- Half of the collar that holds a PET preform by its neck while the bottle is blown. One sits on each mould half, and they meet at the parting plane.
- Datum: the bottle's axis and the underside of the neck ledge. The neck is 26 mm in diameter below the ledge, and the ledge is 33 mm.
- The aluminium mould half's flat top lies 6 mm below the datum and has a radius of 80 mm. Plugged water bores open in it. Their threads come as close as 55 mm to the axis, and they must stay within reach.
- Gripper jaws sweep past 2.5 mm above the datum.
- A nozzle presses the neck down with 2.2 kN, 33 times a minute.
- Damp, in contact with the preform. 400 a year.

The ledge lands here on every cycle, and soft aluminium would wear at that edge. A separate plate takes the wear and can be changed alone. The pressure is mild: 2,200 N on the ring between 26 and 33 mm, 324 mm², is 7 MPa. Stainless 304 carries that and doesn't rust next to the preform.

The plate is a half disc, 6 mm thick to fill the step, with a 13 mm radius for the neck. Its outer radius of 48 mm stops 7 mm short of the water plugs, so they come out with the plate in place.

Two countersunk M5 screws at 38 mm radius hold it. Their heads lie flush, because the jaws pass only 2.5 mm above. It is milled from flat bar, which gives a flat parting edge and a clean bore, and then passivated.

The model, in CadQuery:

```python
"""Neck plate. The preform's ledge rests on it, and the nozzle presses on both."""

import math
import cadquery as cq

M = 5
CLEAR = 5.5
NECK_PLATE_T = 6
NECK_R = 13
PLATE_R = 48


def polar(r, angle):
    return (r * math.cos(math.radians(angle)), r * math.sin(math.radians(angle)))


NECK_BOLTS = [polar(38, a) for a in (25, 155)]

neck = (
    cq.Workplane("XY")
    .moveTo(NECK_R, 0)
    .lineTo(PLATE_R, 0)
    .threePointArc((0, PLATE_R), (-PLATE_R, 0))
    .lineTo(-NECK_R, 0)
    .threePointArc((0, NECK_R), (NECK_R, 0))
    .close()
    .extrude(-NECK_PLATE_T)
    .faces(">Z")
    .workplane(origin=(0, 0, 0))
    .pushPoints(NECK_BOLTS)
    .cskHole(CLEAR, 2.24 * M, 90)  # ISO 10642
)

result = neck
```
